A hardened roller on a breaker's trip latch takes the push of the sprung cradle. It needs an axle that stands out from one side of the latch.

- Roller: 8 mm outside, 3.5 mm bore, 3.4 mm wide. It must turn freely and cannot be allowed to come off.
- Latch: 3 mm thick, with a 2.5 mm hole. The roller's middle is 1.8 mm from the latch's face.
- The cradle pushes square to the axle with 80 N for as long as the breaker is latched. At a trip the roller rolls off the cradle's nose.
- Nothing on the axle may reach beyond the roller's outside diameter.
- The axle stays in the latch for life and is never serviced.
- 2,000 are needed a year.

The axle is a stepped pin with a head, riveted into the latch. As it is never taken out, a rivet is the simplest lock, and C10C forms cold without cracking. The roller is the hardened partner, so the pin can stay soft. It is turned from bar and zinc plated.

The roller runs on a 3.4 diameter, 0.1 under its bore. This part is 3.6 long, which leaves 0.2 of side play for the 3.4 wide roller. A head 5.5 across and 1 thick keeps the roller on and stays well inside its 8.

The step down to the 2.45 shank seats on the latch, so riveting cannot squeeze the roller. Behind the latch the shank is spread to about 3.8. As turned, it stands out 1.4 there, which is 6.5 mm3: the head takes 5.9 and the play in the 2.5 hole another 0.6. Standing out only 1, it would have 4.6 mm3, too little to form the head.

The shank at the latch's face is the weakest place: 80 x 1.8 = 144 N mm, or 100 MPa in bending.

The part in OpenSCAD (millimetres):

```openscad
// Roller pin.

$fn = 96;

RUN = 0.1;
CRADLE_T = 3;
ROLLER = [8, 3.5, 3.4];  // outside, bore, width: the cradle's 80 N throw the latch open against a friction of up to 0.54
ROLLER_SHANK = 2.5;
ROLLER_HEAD = [5.5, 1];

riveted = true;

r = (ROLLER[1] - RUN) / 2;
shank = (ROLLER_SHANK - 0.05) / 2;
head = ROLLER_HEAD[0] / 2;
neck = ROLLER[2] + 2 * RUN;
top = neck + ROLLER_HEAD[1];

// Revolves (radius, z) corners about Z.
module lathe(profile) {
    rotate_extrude()
        polygon(profile);
}

function other_end(corners) =
    [for (i = [len(corners) - 1 : -1 : 0]) [corners[i][0], -corners[i][1]]];

// (radius, z) corners of a shank's end beyond a face, as headed over or as turned.
function rivet_tail(r, face, riveted) =
    riveted
        ? [[r, face], [r + 0.7, face], [r + 0.4, face + 0.6], [0, face + 0.6]]
        : [[r, face + 1.2], [r - 0.2, face + 1.4], [0, face + 1.4]];  // enough for the head and the hole's play

lathe(concat(
    other_end(rivet_tail(shank, CRADLE_T, riveted)),
    [
        [shank, 0],
        [r, 0],
        [r, neck],
        [head, neck],
        [head, top - 0.3],
        [head - 0.3, top],
        [0, top]
    ]
));
```
